Shutting the cover of an indoor switch box should latch it by itself, and a thumb should free it; a 6 mm padlock must be able to block it. The lever turns on an 8 mm pin beside the box. From that pin, the cover's face is 35 mm in front when shut, and its 1.5 mm sheet has a slot 7.1 mm wide, from 7.5 to 30.7 mm below pin level. A coil spring, 6 mm outside and 4.6 mm inside, stands 15 mm in front of the pin. It is held 14 mm below pin level, is 18 mm long when fitted and pushes up with 11 N. The fixed seat offers a rest 16 mm above pin level and a stop 8.5 mm below it. 2,000 a year.

One flat lever can do all of this, so it is laser-cut from 3 mm S235 and zinc plated, with no bends. It turns on an 8.4 mm hole.

The nose passes through the slot and stands 13 mm beyond its catch. Its front is a slope of 22 mm radius: the closing cover pushes it down, and the spring lifts it again. Behind the slope, a barb rises 3.5 mm above the slot's upper edge, 0.8 mm in front of the cover, so the cover shuts without having to be pressed.

The spring bears under an arm, and a 3 mm wide nib enters the coil to keep it in place. The nib meets the seat's stop after 7.5 degrees, which lowers the barb by about 4.7 mm, enough to free it. The thumb needs about 11 × 15 / 42 = 4 N. A 6.5 mm hole in the nose, in front of the cover, takes the padlock; its shackle cannot pass the slot.

The model, in CadQuery:

```python
"""Latch. The cover's slot presses its sloping nose down; its barb springs back over the slot's edge."""

from math import cos, radians, sin
import cadquery as cq

PLATE = 3
PIN = 8
PLAY = 0.4
LATCH_Y = 35
LATCH_SWING = 7.5
LATCH_NOSE = 13
LEVER_R = 8
SPRING_ARM = 15
SPRING_BASE = -14
SPRING_TOP = 4
LEVER_BACK = 16
NIB = 5.5


def rect(x0, x1, y0, y1):
    return [(x0, y0), (x1, y0), (x1, y1), (x0, y1)]


def sprung_arm(swing):
    """A lever's eye and the arm over its spring; the nib meets the seat's after the swing."""
    tip = (SPRING_BASE + NIB + (SPRING_ARM + 1.5) * sin(radians(swing))) / cos(radians(swing))
    return (
        cq.Workplane("XY")
        .pushPoints([(0, (LEVER_BACK - LEVER_R) / 2)])
        .slot2D(LEVER_BACK + LEVER_R, 2 * LEVER_R, 90)
        .extrude(PLATE / 2, both=True)
        .polyline(rect(0, SPRING_ARM + 9, SPRING_TOP, LEVER_BACK))
        .close()
        .extrude(PLATE / 2, both=True)
        .polyline(rect(SPRING_ARM - 1.5, SPRING_ARM + 1.5, tip, SPRING_TOP))
        .close()
        .extrude(PLATE / 2, both=True)
    )


barb, top, neck, bottom = LATCH_Y + 0.8, -4, -8, -24
tip = barb + LATCH_NOSE
result = (
    cq.Workplane("XY")
    .moveTo(barb + 1, top)
    .radiusArc((tip, bottom + 4), 22)
    .lineTo(tip, bottom)
    .lineTo(21.5, bottom)
    .lineTo(21.5, LEVER_BACK)
    .lineTo(30, LEVER_BACK)
    .lineTo(30, neck)
    .lineTo(barb, neck)
    .lineTo(barb, top)
    .close()
    .extrude(PLATE / 2, both=True)
    .union(sprung_arm(LATCH_SWING))
    .pushPoints([(0, 0)])
    .circle((PIN + PLAY) / 2)
    .extrude(PLATE / 2, both=True, combine="cut")
    .pushPoints([(barb + 3.5, bottom + 6.5)])  # padlock hole
    .circle(3.25)
    .extrude(PLATE / 2, both=True, combine="cut")
)
```
